- Hollow shaft of a direct-drive camera gimbal motor, 1.2 N·m peak. Positions run along the axis from the motor housing's seat.
- Driven part at -12: a 16 mm recess over 2 deep, four M3 on a 23 circle.
- Front bearing 30 x 42 x 7 from -8 to -1. Rear bearing 15 x 28 x 7 from 24.5 to 31.5, to be preloaded against the front one.
- Rotor: bore 26, from 4 to 22.
- M14 x 1 nut from 31.5 to 35.5.
- Encoder magnet, a ring of 15 x 11 x 2, from 36.
- In one of a gimbal's two such shafts a slip ring capsule, 12.4 x 28, lies inside from -13.5 to 14.5, with its wires leaving to the rear. Through the other runs a flat loom.
- The nut may carry 0.4 kN when a hanging gimbal lands hard.
- 80 a year.

Every neighbour slides on from one end or the other, so behind a front flange the seats step down in diameter, and the piece is turned from 7075 bar.

A 34 mm flange between -12 and -8 is both the output face and the front bearing's shoulder. Its 16 mm pilot centres the driven part, and the M3 threads run 10 deep, past the flange. Behind it come the seats for front bearing, rotor and rear bearing. The rear ring slides on its seat, so tightening the nut preloads both bearings.

The bore is 12.5 down to 14.5, where a step stops the capsule, and 9 from there on for the wires.

The weakest section is the thread relief, 12.6 outside and 9 inside. Its 61 mm² carries 0.4 kN at under 7 MPa. A 10.9 spigot at the end centres the magnet.

The part in build123d (millimetres):

```python
"""Axis shaft."""

import math
from build123d import *

PITCH = {2: 0.4, 3: 0.5, 4: 0.7, 5: 0.8, 6: 1.0, 8: 1.25}  # ISO metric coarse
LEAD_IN = 0.5
GLUE = 0.1
RING_T = 8
FRAMELESS_MOTOR_STACK = 14  # length of the lamination stack
FRAMELESS_MOTOR_BORE = 26  # rotor's bore
STATOR_Z = 6
FRONT_BEARING = (30, 42, 7)
REAR_BEARING = (15, 28, 7)
IDLER_BEARING = (10, 22, 6)
ROLL_WAIST_D = 18
BEARING_PLAY = 0.02
OUTPUT_Z, OUTPUT_D, OUTPUT_PILOT_D, OUTPUT_PILOT_H, OUTPUT_PCD = -12, 34, 16, 2, 23
SHAFT_END = 36
SHAFT_BORE = 9
SHAFT_THREAD = 14
SLIP_RING_D = 12.5
SLIP_RING_SEAT = 14.5
MAGNET_BORE = 11
MAGNET_SPIGOT_H = 1.5


def polar(r, angle):
    return r * math.cos(math.radians(angle)), r * math.sin(math.radians(angle))


def circle_of(pcd, count=4, start=45):
    return [polar(pcd / 2, start + k * 360 / count) for k in range(count)]


OUTPUT_SCREWS = circle_of(OUTPUT_PCD)
DOWN = (Align.CENTER, Align.CENTER, Align.MAX)


def bottom(z):
    """A face that looks down; x is kept and y is mirrored."""
    return Plane(origin=(0, 0, z), x_dir=(1, 0, 0), z_dir=(0, 0, -1))


def outline(points, plane=Plane.XY, radius=0):
    with BuildSketch(plane) as sketch:
        with BuildLine():
            Polyline(*points, close=True)
        make_face()
        if radius:
            fillet(sketch.vertices(), radius)
    return sketch.sketch


def holes(plane, points, d, depth):
    with Locations(*(plane.location * Pos(*p) for p in points)):
        Cylinder(d / 2, depth, align=DOWN, mode=Mode.SUBTRACT)


def tapped(plane, points, m, depth):
    """Blind threads, with the tap drill three pitches deeper."""
    holes(plane, points, m, depth)
    holes(plane, points, m - PITCH[m], depth + 3 * PITCH[m])


def spun(outside, inside):
    """The half section of a turned piece about z."""
    return outline([(r, z) for z, r in outside + inside[::-1]], Plane.XZ)


FRONT_JOURNAL_R, REAR_JOURNAL_R, IDLER_JOURNAL_R = ((bearing[0] - BEARING_PLAY) / 2 for bearing in (FRONT_BEARING, REAR_BEARING, IDLER_BEARING))
ROTOR_Z, ROTOR_TOP = STATOR_Z - 2, STATOR_Z + FRAMELESS_MOTOR_STACK + 2
SHAFT_FRONT = [(OUTPUT_Z - OUTPUT_PILOT_H, OUTPUT_PILOT_D / 2 - 0.015 - LEAD_IN), (OUTPUT_Z - OUTPUT_PILOT_H + LEAD_IN, OUTPUT_PILOT_D / 2 - 0.015), (OUTPUT_Z, OUTPUT_PILOT_D / 2 - 0.015),
               (OUTPUT_Z, OUTPUT_D / 2)]
SHAFT_TIP, MAGNET_SPIGOT_R = SHAFT_END + MAGNET_SPIGOT_H, (MAGNET_BORE - GLUE) / 2
SHAFT_TAIL = [(SHAFT_TIP, MAGNET_SPIGOT_R - LEAD_IN), (SHAFT_TIP - LEAD_IN, MAGNET_SPIGOT_R), (SHAFT_END, MAGNET_SPIGOT_R),
              (SHAFT_END, SHAFT_THREAD / 2 - LEAD_IN), (SHAFT_END - LEAD_IN, SHAFT_THREAD / 2), (31, SHAFT_THREAD / 2), (30.5, REAR_JOURNAL_R), (ROTOR_TOP, REAR_JOURNAL_R)]
SHAFT_BODY = [(ROTOR_TOP, FRAMELESS_MOTOR_BORE / 2 - 0.015 - LEAD_IN), (ROTOR_TOP - LEAD_IN, FRAMELESS_MOTOR_BORE / 2 - 0.015),
              (ROTOR_Z, FRAMELESS_MOTOR_BORE / 2 - 0.015), (ROTOR_Z, FRONT_JOURNAL_R - LEAD_IN), (ROTOR_Z - LEAD_IN, FRONT_JOURNAL_R), (-RING_T, FRONT_JOURNAL_R), (-RING_T, OUTPUT_D / 2)]
SHAFT_INSIDE = [(OUTPUT_Z - OUTPUT_PILOT_H, SLIP_RING_D / 2), (SLIP_RING_SEAT, SLIP_RING_D / 2), (SLIP_RING_SEAT, SHAFT_BORE / 2)]
SHAFT_RELIEF = (31, 32.5, 12.6)  # from, to, diameter


def shaft_rear(stretch):
    waist = [(ROTOR_TOP + stretch, ROLL_WAIST_D / 2), (ROTOR_TOP, ROLL_WAIST_D / 2)] if stretch else []
    return [(z + stretch, r) for z, r in SHAFT_TAIL] + waist + SHAFT_BODY


stretch = 0

with BuildPart() as shaft:
    revolve(spun(SHAFT_FRONT + shaft_rear(stretch)[::-1], SHAFT_INSIDE + [(SHAFT_TIP + stretch, SHAFT_BORE / 2)]), Axis.Z)
    start, end, d = SHAFT_RELIEF
    revolve(spun(*([(start + stretch, r), (end + stretch, r)] for r in (SHAFT_THREAD, d / 2))), Axis.Z, mode=Mode.SUBTRACT)
    tapped(bottom(OUTPUT_Z), OUTPUT_SCREWS, 3, 10)

result = shaft.part
```
